Between the front and rear mudguards, the upper part of the hull's flank is open to spray and stalks. Design a screen for it, one for each side of the robot, 4 a year.

Datum: x from midway between the axles, z up from the ground, y outward from the robot's centre plane. The only support is the outer face of a rail, at y = 222.9, between z = 243 and 268. That rail must not be drilled for this. The tyres are 190 in diameter, centred at x = ±131, z = 95, with outer faces at y = 210.5. A wheel must come off sideways with the screen in place.

The screen brushes against undergrowth, and the only other load is its own weight.

The screen takes knocks but no steady load, so it should give and spring back. I use 3 mm polycarbonate, cut with a router because a laser chars it.

With no holes allowed in the rail, it is held by foam tape. The upper 24 mm of the plate is a straight band, 238 mm long, which gives a 19 mm tape room on the rail's face. The plate weighs about 57 g, so the tape has little to hold.

Below the band the two edges slope to a point at z = 153. They pass 28 mm outside the tyres' outline, so a wheel draws straight off past them. A rectangle of the same height would overlap the tyres. The corners have a 2 mm radius.

The model, in build123d:

```python
"""Side plate, drawn flat: x is the brief's x, y points up from the brief's z = 153, and z points outward from the taped face."""

from build123d import *

SIDE_PLATE_X = 119
SIDE_PLATE_Z = (153, 238, 262)
SIDE_PLATE_T = 3


def outline(points, r=0, inset=0):
    with BuildSketch() as sketch:
        Polygon(*points, align=None)
        if inset:
            offset(amount=-inset, kind=Kind.INTERSECTION)
        if r:
            fillet(sketch.vertices(), r)
    return sketch.sketch


def pad(sketch, z0, z1, plane=Plane.XY, mode=Mode.ADD):
    extrude(plane.offset(z0).location * sketch, z1 - z0, dir=plane.z_dir, mode=mode)


_, knee, top = (z - SIDE_PLATE_Z[0] for z in SIDE_PLATE_Z)
with BuildPart() as p:
    pad(outline([(0, 0), (SIDE_PLATE_X, knee), (SIDE_PLATE_X, top), (-SIDE_PLATE_X, top), (-SIDE_PLATE_X, knee)], 2), 0, SIDE_PLATE_T)

result = p.part
```
